- Protects the front of a walking robot's foot, and whatever it kicks. Robots of up to 50 kg walk at 1.5 m/s and catch steps and door frames.
- Datum: ankle centre; x forward, y sideways, z up.
- It is carried by a hard plastic shoe, which narrows upward. At z = −45 the shoe ends at x = 126 and is 70 to 74 mm wide over the forefoot; at z = −18 it ends at x = 118 and is 62 to 68 mm wide.
- Below lies a flat sole with its upper face at z = −45. It reaches x = 138 and is 92 mm wide.
- The cap must strike before shoe or sole does.
- Indoor floors, dust, cleaning agents. Two feet on each of 300 robots: 600 a year.

A knock has to be soaked up before it reaches the hard shoe, so this is a thick rubber wedge wrapped round the toe. At the bottom its front stands at x = 142, which gives 16 mm of rubber ahead of the shoe and puts it 4 mm beyond the sole. At the sides it is 98 mm wide, 3 mm proud of the sole on each side.

It rises 26 mm, from z = −45 to −19, and leans back toward the shoe as it rises. About 8 mm of rubber is left ahead of the shoe at the top edge. The faceted outside follows the same lean.

The inside is the shoe's own outer shape, so the cap seats over its whole inner face and is bonded there without screws. It ends on the sole's upper face.

Inside and outside both narrow upward, so the cap is pressed from a charge of rubber in a mould that opens vertically.

The model, in CadQuery:

```python
"""Toe cap."""

import cadquery as cq

SHOE = [(-45, [(-63, 18), (-52, 33), (20, 36), (50, 37), (96, 35), (126, 18)]), (-18, [(-61, 17), (-50, 31), (20, 33), (50, 34), (92, 31), (118, 16)])]
TOE = [(-45, [(40, 40), (52, 49), (106, 49), (142, 29)]), (-31, [(41, 39), (53, 48), (104, 47), (137, 27)]), (-19, [(50, 36), (58, 41), (98, 39), (126, 22)])]


def both_sides(half):
    return [*half, *((x, -y) for x, y in reversed(half) if y)]


def faceted(levels):
    """A body through half outlines at levels of z."""
    wires = [cq.Wire.makePolygon([cq.Vector(x, y, z) for x, y in both_sides(half)], close=True) for z, half in levels]
    return cq.Workplane(obj=cq.Solid.makeLoft(wires, ruled=True))


def bumper_room():
    (z0, low), (z1, high) = SHOE
    return faceted([(z0 + t * (z1 - z0), [(a + t * (c - a), b + t * (d - b)) for (a, b), (c, d) in zip(low, high)]) for t in (-0.1, 1.3)])


result = faceted(TOE).cut(bumper_room())
```
